A camera gimbal's pan and tilt axes use the same motor housing. Heights are from its mounting face.

- Mounting: four M3 screws on a 38 mm circle, from below.
- Two bearings, 17 x 26 x 5, side by side. The shaft has a 19.4 mm collar up to 1.5 mm, where the bearings start.
- Motor stator: 40 mm across, 8 mm high, with windings 37 mm across standing 3.6 mm out of both ends. Its gap to the rotor is 0.4 mm.
- Round circuit board, 48 mm: three M2 screws on a 44 mm circle. It must sit 14 mm above the stator's lower face to read its magnet ring.
- Board and parts are 2.2 mm thick. A camera stands 35 mm from the mounting face.
- One housing hangs in a 56 mm hole.
- Loads: 30 N along the axis, 1 N m of tilting, 0.28 N m of torque.
- 120 a year.

The rotor gap of 0.4 mm decides how this is made: bearings and stator must share one axis. I turn the housing from 6061 and bore both seats in one holding. Every bore widens toward the open end, so one side gives access to all.

A 1.5 mm lip with a 23 mm hole stops the bearings and clears the shaft's collar. Their seat is 25.99 mm, a light press. The centres are only 5 mm apart, so 1 N m loads each with 200 N.

Above, a 38 mm bore makes room for the lower windings. The stator rests on a step at 17 mm in a 40.04 mm seat. That is a slack fit, so it is bonded in with epoxy: 0.28 N m is only 14 N at its rim. The housing ends at 31 mm, which gives the board its 14 mm and keeps it clear of the camera.

The outside is 48 mm, like the board. Threads are 7 mm deep below and 6 mm above, tapped in a jig.

The model, in CadQuery:

```python
"""Axis housing."""

import math
import cadquery as cq

PRESS = 0.01
AXIS_HOUSING = (48, 31)
AXIS_BEARING = (17, 26, 5, 19.9, 20.4)
AXIS_LIP = 1.5
STATOR = (40, 25.5, 8)
STATOR_Z = 17
AXIS_SCREWS = 38
BOARD_SCREWS = 44


def polar(radius, angle):
    return radius * math.cos(math.radians(angle)), radius * math.sin(math.radians(angle))


def circle_of(diameter, count=4, first=45):
    return [polar(diameter / 2, first + 360 * k / count) for k in range(count)]


BEARINGS_END, AXIS_SEAT = AXIS_LIP + 2 * AXIS_BEARING[2], (AXIS_BEARING[1] - PRESS) / 2
HOUSING_PROFILE = [  # pan and tilt share it: two bearings, then the stator
    (11.5, 0), (AXIS_HOUSING[0] / 2, 0), (AXIS_HOUSING[0] / 2, AXIS_HOUSING[1]), (STATOR[0] / 2 + 0.52, AXIS_HOUSING[1]), (STATOR[0] / 2 + 0.02, AXIS_HOUSING[1] - 0.5),
    (STATOR[0] / 2 + 0.02, STATOR_Z), (STATOR[0] / 2 - 1, STATOR_Z), (STATOR[0] / 2 - 1, BEARINGS_END + 0.5), (AXIS_SEAT + 0.5, BEARINGS_END + 0.5),
    (AXIS_SEAT, BEARINGS_END), (AXIS_SEAT, AXIS_LIP), (11.5, AXIS_LIP)]
HOUSING_THREAD = 7
BOARD_THREAD = 6

housing_screws = (
    cq.Workplane("XY")
    .pushPoints(circle_of(AXIS_SCREWS))
    .circle(3 / 2)
    .extrude(HOUSING_THREAD)
)
board_screws = (
    cq.Workplane("XY", origin=(0, 0, AXIS_HOUSING[1]))
    .pushPoints(circle_of(BOARD_SCREWS, 3, 0))
    .circle(2 / 2)
    .extrude(-BOARD_THREAD)
)

housing = (
    cq.Workplane("XZ")
    .polyline(HOUSING_PROFILE)
    .close()
    .revolve(360, (0, 0, 0), (0, 1, 0))
    .cut(housing_screws)
    .cut(board_screws)
)

result = housing
```
